- The moving half of a lamp's tilt joint, carrying socket and shade.
- Datum: the joint's centre, on the upright plane between the halves.
- Fixed half: a 23 mm half ball with 36 radial teeth of 46 degree flanks, between radii 9.2 and 10.5. Its 14 mm stem lies 1.5 mm to its own side of the plane.
- An M4 screw on the joint's axis, with a 9 mm wave washer under its shoulder, pulls the halves together. Slackened, they part by 1.05 mm.
- Socket: an M10 x 1 tube, square to the screw, entering 7 mm; its cup seats on a face 23 mm from centre.
- Leads in a 3.6 mm sleeve cross the joint, with slack coiled round the screw.
- Load: about 1 N m with the shade level, plus knocks, and a 40 N pull down with the shade hanging.
- 20,000 a year.

Teeth, a hollow and a curved wireway in one small piece point to die casting, so this is zinc, with 2 degrees of draft in the hollow.

It is half a 23 mm ball with a 14 mm stem, set 1.5 mm to its own side and bevelled to clear the fixed half. The 36 teeth are pointed, so the joint can't tighten crest on crest, and they lock every 10 degrees. They sit outside a smooth rim, away from the leads.

The hollow is 7 mm deep round a boss for the screw and holds the slack. A cored tunnel, 5.8 x 4.4 at its narrowest, leads under the teeth into the stem. Its lip is rounded to 1.2 mm and its roof to 0.7, since the sleeve bends there.

The stem is drilled and tapped M10 x 1 for 7 mm, and the screw's hole is 4.4. The ball's pole is cut flat to seat the washer.

CAD program (CadQuery, mm):

```python
"""Head knuckle."""

import math
import cadquery as cq

LAMP_THREAD = 10
BALL_D, POLE, STEM_D, STEM_L, STEM_OFF, BALL_GAP, SCOOP = 23, 10.5, 14, 23, 1.5, 0.3, 20
HOLLOW_R, HOLLOW_DEPTH, BOSS_R, BOSS_DROP, DRAFT = 8.3, 7, 3.8, 0.2, 2
BAY_R, FLOOR_R, LIP_R, RIM_R = 9.1, 1.9, 1.2, 0.7  # the tunnel opens into a bay; all edges that the leads touch are round
TEETH, TOOTH_IN, TOOTH_OUT, TOOTH_SLOPE, FACE_DROP = 36, 9.2, 10.5, 0.045, 0.5
STEM_BORE, STEM_DRILL, STEM_TAP, STEM_CORE = 9.1, 8.5, 7, (8.7, 9)
TUNNEL_DROP, TUNNEL_AT, TUNNEL_W, TUNNEL_H = 3.5, (6.3, 12.5), (5.8, 6), (4.4, 4.6)
PIVOT_HOLE = 4.4
PIVOT_CORE = 3


def around(radius, angle, z=0):
    return cq.Vector(radius * math.cos(math.radians(angle)), radius * math.sin(math.radians(angle)), z)


def drill_point(d):
    return d / 2 / math.tan(math.radians(59))


def drilled(d, z, floor):
    """A radial drilled hole that keeps its diameter down to `floor` from the axis."""
    return (
        cq.Workplane("XZ", origin=(0, 0, z))
        .polyline([(floor - drill_point(d), 0), (floor, d / 2), (STEM_L, d / 2), (STEM_L, 0)])
        .close()
        .revolve(360, (0, 0, 0), (1, 0, 0))
    )


def knuckle_outside():
    """Half a ball below z = 0, and a stem along x that is bevelled to clear the other half."""
    clear = BALL_D / 2 + BALL_GAP
    scoop = cq.Solid.makeCone(
        clear, clear + STEM_D * math.tan(math.radians(SCOOP)), STEM_D, cq.Vector(0, 0, -BALL_GAP / 2)
    )
    stem = (
        cq.Workplane("YZ", origin=(0, 0, -STEM_OFF))
        .circle(STEM_D / 2)
        .extrude(STEM_L)
        .cut(cq.Workplane(obj=scoop))
    )
    slab = cq.Workplane("XY", origin=(0, 0, -POLE)).rect(2 * BALL_D, 2 * BALL_D).extrude(POLE - BALL_GAP / 2)
    ball = cq.Workplane("XY").sphere(BALL_D / 2).intersect(slab)
    return stem.union(ball)


def tooth():
    """Pointed, with flanks of 46 degrees, so that the screw can't go tight crest on crest. The flanks meet on the axis: two like halves mesh."""
    pitch = 360 / TEETH
    crest = around(1, pitch / 4, TOOTH_SLOPE)
    feet = [crest + (around(1, pitch / 4 + side * pitch / 2, -TOOTH_SLOPE) - crest) * 1.2 for side in (1, -1)]
    ends = [
        cq.Wire.makePolygon([corner * radius for corner in (crest, *feet)], close=True)
        for radius in (TOOTH_IN, TOOTH_OUT)
    ]
    return cq.Solid.makeLoft(ends, True)


def stem_core():
    """The wireway: the stem's bore narrows to a tunnel that passes under the teeth into the hollow."""
    sections = [
        cq.Workplane("YZ", origin=(x, 0, -TUNNEL_DROP)).ellipse(width / 2, height / 2).val()
        for x, width, height in zip(TUNNEL_AT, TUNNEL_W, TUNNEL_H)
    ]
    sections += [
        cq.Workplane("YZ", origin=(x, 0, -STEM_OFF)).circle(d / 2).val()
        for x, d in zip((STEM_L - STEM_DRILL, STEM_L), STEM_CORE)
    ]
    return cq.Workplane(obj=cq.Solid.makeLoft(sections, True))


def bay():
    """The tunnel's mouth is open toward the face, so that the die can round the lip that the leads bend over."""
    width, height = TUNNEL_W[0], TUNNEL_H[0]
    return (
        cq.Workplane("YZ", origin=(BOSS_R + 1, 0, 0))
        .moveTo(-width / 2, -TUNNEL_DROP)
        .ellipseArc(width / 2, height / 2, 180, 360)
        .lineTo(width / 2, 0)
        .lineTo(-width / 2, 0)
        .close()
        .extrude(BAY_R)
        .intersect(cq.Workplane("XY").cylinder(BALL_D, BAY_R))
    )


def knuckle_casting():
    lean = math.tan(math.radians(DRAFT))
    face = cq.Workplane("XY", origin=(0, 0, -FACE_DROP)).circle(TOOTH_OUT + BALL_GAP).extrude(1)
    boss = cq.Workplane("XY", origin=(0, 0, -BOSS_DROP)).circle(BOSS_R + 1).extrude(-1)
    hollow = (
        cq.Sketch()
        .polygon([
            (0, 1), (0, -POLE), (PIVOT_CORE / 2 - POLE * lean, -POLE), (PIVOT_CORE / 2, -BOSS_DROP), (BOSS_R, -BOSS_DROP),
            (BOSS_R + HOLLOW_DEPTH * lean, -HOLLOW_DEPTH), (HOLLOW_R - HOLLOW_DEPTH * lean, -HOLLOW_DEPTH),
            (HOLLOW_R + lean, 1), (0, 1),
        ])
        .vertices(cq.selectors.BoxSelector((0, -HOLLOW_DEPTH - 0.1, -1), (HOLLOW_R, -2, 1)))
        .fillet(FLOOR_R)
        .reset()
        .vertices(cq.selectors.NearestToPointSelector((BOSS_R, -BOSS_DROP, 0)))
        .fillet(RIM_R)
        .reset()
    )
    half = (
        knuckle_outside()
        .cut(face)
        .union(boss)
        .cut(cq.Workplane("YZ").placeSketch(hollow).revolve(360, (0, 0, 0), (0, 1, 0)))
        .cut(bay())
    )

    # the lip between the hollow's wall and the bay
    lip = cq.selectors.BoxSelector(
        (BOSS_R + 1, -TUNNEL_W[0], -HOLLOW_DEPTH), (HOLLOW_R, TUNNEL_W[0], 0), boundingbox=True
    )
    half = half.edges(lip).fillet(LIP_R)

    rim = (
        cq.Sketch()
        .polygon([
            (HOLLOW_R - 2 * lean, -2), (HOLLOW_R - FACE_DROP * lean, -FACE_DROP), (BAY_R, -FACE_DROP),
            (BAY_R, 1), (BOSS_R + 1, 1), (HOLLOW_R - 2 * lean, -2),
        ])
        .vertices(cq.selectors.NearestToPointSelector((HOLLOW_R, -FACE_DROP, 0)))
        .fillet(RIM_R)
        .reset()
    )
    half = half.cut(cq.Workplane("YZ").placeSketch(rim).revolve(360, (0, 0, 0), (0, 1, 0)))

    # set back behind a smooth rim, where the leads can't reach them
    ridge = tooth()
    teeth = cq.Workplane("XY").polarArray(0, 0, 360, TEETH).eachpoint(lambda loc: ridge.moved(loc))
    return half.union(teeth).cut(stem_core())


def knuckle_half(screw_hole):
    half = knuckle_casting()
    roof = cq.Vertex.makeVertex(BAY_R, 0, TUNNEL_H[0] / 2 - TUNNEL_DROP)
    half = half.edges().sort(lambda edge: edge.distance(roof))[0].fillet(RIM_R)  # the tunnel's roof
    return (
        half
        .cut(cq.Workplane("XY").circle(screw_hole / 2).extrude(BALL_D, both=True))
        .cut(drilled(STEM_BORE, -STEM_OFF, STEM_L - STEM_DRILL))
    )


lamp_hole = cq.Workplane("YZ", origin=(STEM_L, 0, -STEM_OFF)).circle(LAMP_THREAD / 2).extrude(-STEM_TAP)

result = knuckle_half(PIVOT_HOLE).cut(lamp_hole)
```
